- Closes a ball ankle inside a suction cup, and props the cup's middle on the wall so that its bellows takes no side load.
- Datum: the middle of the 16 mm ball; z toward the wall, which is at z = 20 when the cup's lip first touches it, and at z = 19 once the vacuum has drawn the pad on to it.
- Ankle cap: female M20 x 1 thread from z = 3 to 10, with a 26 mm end face at z = 10. An O-ring gland beside the ball must be closed at z = 1.
- Ball: tilts 20°. Air enters it by a 4 mm hexagon socket in a flat 7.5 mm from its middle, and must always get through.
- Rubber pad: 2 mm thick, glued on, its outer face at z = 19. It has a 10 mm hole in its middle, and a 3 mm slot from there to its rim lets the cup's air in.
- Cup: 53 mm bore near the wall.
- Load: 45 N along the wall at the ball, while vacuum presses the pad on with at least 119 N.
- It is tightened from the wall side, with the cup already on.
- 60 a year, for damp surroundings.

Tipping sets the smallest disc, and the cup's bore the largest. With the pad on the wall, the side load makes 45 N x 19 mm = 0.86 N m. A 50 mm disc resists with 119 N x 25 mm = 3.0 N m, and still clears the cup's bore by 1.5 mm all round.

Thread, ball seat and disc are turned from 6061 in one chucking, so the pad sits square to the joint. The disc is 3 mm thick and ends at z = 17, which leaves room for the pad. A cone joins it to the 26 mm shoulder.

The nose closes the gland at z = 1. Behind it a seat of 8.05 mm radius takes the ball, and a 10 mm bore opens its middle. At 20° the far corner of the ball's hexagon socket moves out 4.7 mm, inside the bore's 5 mm.

The rest of the airway is a broached 6 mm hexagon. It passes the air and takes the key, so no spanner has to reach inside the cup. Hard anodising protects the seat.

The model, in CadQuery:

```python
"""Ankle socket. Closes the ball's seat and the seal's gland, and carries the pad; its airway takes a key."""

import math

import cadquery as cq

SHEET = 2
BALL_D = 16
BALL_PLAY = 0.05
CAP_D = 26
CAP_THREAD = 20
CAP_L = 10
SEAL_SEAT = (18.5, 2)
CUP_LIP = 20
SUPPORT_D, SUPPORT_T, SOCKET_KEY, PAD_GAP = 50, 3, 6, 1  # the vacuum draws the pad on to the wall, and the bellows carries no side load
SUPPORT_FACE = CUP_LIP - PAD_GAP - SHEET


def turned(points):
    """A solid of revolution about Z, from (radius, z) corners."""
    return cq.Workplane("XZ").polyline(points).close().revolve(360, (0, 0), (0, 1))


SOCKET_NOSE, SOCKET_RELIEF, SOCKET_BORE = SEAL_SEAT[1] / 2, (18.4, 2), (10, 9)

big, (relief, relief_l) = CAP_THREAD / 2, SOCKET_RELIEF
bore_d, bore_depth = SOCKET_BORE

result = (
    turned([(0, SOCKET_NOSE), (big - 0.7, SOCKET_NOSE), (big, SOCKET_NOSE + 0.7), (big, CAP_L - relief_l), (relief / 2, CAP_L - relief_l), (relief / 2, CAP_L),
            (CAP_D / 2, CAP_L), (SUPPORT_D / 2, SUPPORT_FACE - SUPPORT_T), (SUPPORT_D / 2, SUPPORT_FACE), (0, SUPPORT_FACE)])
    .cut(cq.Workplane("XY").sphere(BALL_D / 2 + BALL_PLAY))
    .cut(cq.Workplane("XY").circle(bore_d / 2).extrude(bore_depth))
    .cut(cq.Workplane("XY").polygon(6, SOCKET_KEY / math.cos(math.pi / 6)).extrude(SUPPORT_FACE))
)
```
